Behind the control box of a handheld extruder, a supply cable from the drive meets the heater wiring. Please design the enclosure for that joint. Zero is the control box's rear face; sideways sizes count from the tool's axis.

The control box's wall has a 14 mm lead hole, 42 out and 4 below the axis. Your box will be welded to this wall. Next to your box runs a clamp neck, 58 mm across, which must slide past freely. A curved wall, 0.8 mm thick with its inside at radius 30.2 mm, will shut your box on that side.

Inside, under the top:
- terminal block, 18 long, 17 wide, 13 high, on an M3 stud at 34, 40 out
- two M3 earth screws at 13, 45 and 26.8 out

The 6.8 mm cable enters from behind, 46 out and 3 above the axis, in a snap-in bush for a 12 mm hole with flats 10.8 mm apart. A flat floor, its upper face 24.8 below the axis, takes an M3 screw at 67, 48 out. The drive widens about 100 mm back. Yearly need: 1,000.

Only three sides need sheet of their own: the control box's rear wall closes the front, and the curved wall closes the side towards the neck. I fold top, outer wall and rear wall from 1.2 mm DC01, laser cut, and weld the corners.

The box is 79 mm long. The terminal block ends at 43 mm, so nearly 35 mm remain before the rear wall. The cable bush reaches 8.4 mm in from that wall, which leaves 26 mm for stripping the cable and bending its cores into the terminals. The outer wall stands 55.5 mm out, just clear of the cable bush.

The rear wall is cut to a 30.2 mm radius, which leaves 1.2 mm round the neck. The top stops 19.2 mm from the axis, where its underside meets the same radius, so the curved wall fits against both.

The two earth screws have separate 3.4 mm holes, so loosening one doesn't free the other. A return flange with one 13 mm ear takes the floor's clinch nut.

The model, in CadQuery:

```python
"""Junction box."""

import cadquery as cq

X_JUNCTION = 254
X_JUNCTION_END = 333
CLEAR = {3: 3.4, 4: 4.5, 5: 5.5, 6: 6.6}
T, BEND_R, CORNER_GAP = 1.2, 1.2, 0.2  # the corners keep a gap for the weld
COVER_R = 26
LIP, EAR = 6.5, 13  # the return flange and its ear for the floor's nut
FLOOR_Z = T - COVER_R
JUNCTION_Y, JUNCTION_EDGE, JUNCTION_TOP, NOSE_GAP_R = -55.5, -19.2, 24.5, 30.2
LINK_AT = (-46, 3)
EARTHS = [(267, -45), (267, -26.8)]
BLOCK_AT = (288, -40)
FLOOR_SCREW = (321, JUNCTION_Y + 7.5)  # its ear leaves the way to the terminals free
CLINCH_HOLE = 4.2  # for its M3 clinch nut

length = X_JUNCTION_END - X_JUNCTION
near, top = JUNCTION_Y, JUNCTION_TOP
wall_end = JUNCTION_EDGE - 2
bend, joint = BEND_R + T, T + CORNER_GAP
wall_top = top - bend - T / 2


def block(x0, x1, y0, y1, z0, z1):
    return cq.Workplane(origin=(x0, y0, z0)).box(x1 - x0, y1 - y0, z1 - z0, centered=False)


def rod(d, z0, z1, at):
    """Cylinders from z0 to z1."""
    return cq.Workplane(origin=(0, 0, z0)).pushPoints(at).circle(d / 2).extrude(z1 - z0)


# the top with the near wall and its return flange
box = (
    cq.Workplane("YZ")
    .moveTo(JUNCTION_EDGE, top)
    .lineTo(near + bend, top)
    .tangentArcPoint((-bend, -bend))
    .lineTo(near, FLOOR_Z + bend)
    .tangentArcPoint((bend, -bend))
    .lineTo(near + LIP, FLOOR_Z)
    .lineTo(near + LIP, FLOOR_Z + T)
    .lineTo(near + bend, FLOOR_Z + T)
    .tangentArcPoint((-BEND_R, BEND_R))
    .lineTo(near + T, top - bend)
    .tangentArcPoint((BEND_R, BEND_R))
    .lineTo(JUNCTION_EDGE, top - T)
    .close()
    .extrude(length - bend)
)

# the ear for the floor's nut
x, y = FLOOR_SCREW[0] - X_JUNCTION, FLOOR_SCREW[1]
box = box.union(block(x - EAR / 2, x + EAR / 2, near + LIP, near + EAR, FLOOR_Z, FLOOR_Z + T))
box = box.cut(rod(CLINCH_HOLE, FLOOR_Z, FLOOR_Z + T, [(x, y)]))

# the top with the rear wall
rear = (
    cq.Workplane("XZ", origin=(0, wall_end, 0))
    .moveTo(0, top)
    .lineTo(length - bend, top)
    .tangentArcPoint((bend, -bend))
    .lineTo(length, FLOOR_Z)
    .lineTo(length - T, FLOOR_Z)
    .lineTo(length - T, top - bend)
    .tangentArcPoint((-BEND_R, BEND_R))
    .lineTo(0, top - T)
    .close()
    .extrude(wall_end - near - bend)
)
box = box.union(rear)

# the walls run on to close the corners
box = box.union(block(0, length - joint, near, near + T, FLOOR_Z + bend, wall_top))
box = box.union(block(length - T, length, near + joint, wall_end, FLOOR_Z, wall_top))

# the rear wall is cut out round the clamp neck
box = box.cut(cq.Workplane("YZ", origin=(length - T, 0, 0)).circle(NOSE_GAP_R).extrude(T))

# earths and terminal block
for d, places in (CLEAR[3], EARTHS), (3, [BLOCK_AT]):
    box = box.cut(rod(d, top - T, top, [(x - X_JUNCTION, y) for x, y in places]))

# the link's hole, with two flats
link = (
    cq.Workplane("YZ", origin=(length - T, *LINK_AT))
    .circle(6)
    .extrude(T)
    .intersect(cq.Workplane(origin=(length, *LINK_AT)).box(4 * T, 10.8, 20))
)
box = box.cut(link)

result = box
```
